Please design the short connector that joins neighbouring units in the gas lines of a sputter coater: inlet union, flow controller, shut-off valve and tee.

The units stand in line, and their mouths face each other 50 mm apart at every joint. Each mouth is a 1/4 inch compression fitting. It takes a 6.35 mm tube 12 mm deep and grips it with a ferrule. The passage behind it is 4.4 to 4.6 mm wide.

The gas is argon or oxygen at up to 2 bar. Beyond the shut-off valve the line is open to a chamber that is pumped to 1.3e-6 mbar, so nothing inside may shed particles or give off vapour. The joints stay still, in a dry cabinet at room temperature.

A machine has five of these connections, which makes 200 a year.

Five identical gaps between fittings in line call for one straight piece of tube. Its length is the gap plus the depth of both mouths: 50 + 2 x 12 = 74 mm.

The outside is 6.35 mm to suit the ferrules. The wall is 0.9 mm, which leaves a 4.55 mm bore, close to the fittings' own passage, so there is hardly a step in the line. Pressure asks for far less: 0.2 MPa x 2.28 / 0.9 = 0.5 MPa. The wall is there to stand up to the ferrule's squeeze.

The material is 316L stainless steel, which suits oxygen and vacuum and needs no coating that could flake. The tube is sawn from stock and electropolished, so that its bore is smooth and clean. It has no threads or welds, since the compression fittings do the sealing and can be undone.

The model, in build123d:

```python
"""Gas link."""

from build123d import *

GAS_TUBE = 6.35
GAS_WALL = 0.9
GAS_LINK = 74
UP = (0, 0, 1)
RIGHT = (1, 0, 0)
BACK = (0, 1, 0)
CUT = Mode.SUBTRACT
ON_FLOOR = (Align.CENTER, Align.CENTER, Align.MIN)


def at(point, z=UP, x=None):
    """A place: its origin, the way of its z and, if it matters, of its x."""
    return Plane(origin=point, z_dir=z, x_dir=x or (BACK if abs(Vector(z).normalized().X) > 0.999 else RIGHT if abs(Vector(z).X) < 1e-6 else None)).location


def rod(d, start, end, mode=Mode.ADD):
    way = Vector(end) - Vector(start)
    with Locations(at(start, way)):
        Cylinder(d / 2, way.length, align=ON_FLOOR, mode=mode)


def disc(d, z0, z1, mode=Mode.ADD):
    rod(d, (0, 0, min(z0, z1)), (0, 0, max(z0, z1)), mode)


def bore(d, z0, z1):
    disc(d, z0, z1, CUT)


d = GAS_TUBE
clear = GAS_TUBE - 2 * GAS_WALL
length = GAS_LINK

with BuildPart() as piece:
    disc(d, 0, length)
    if clear:
        bore(clear, 0, length)

result = piece.part
```
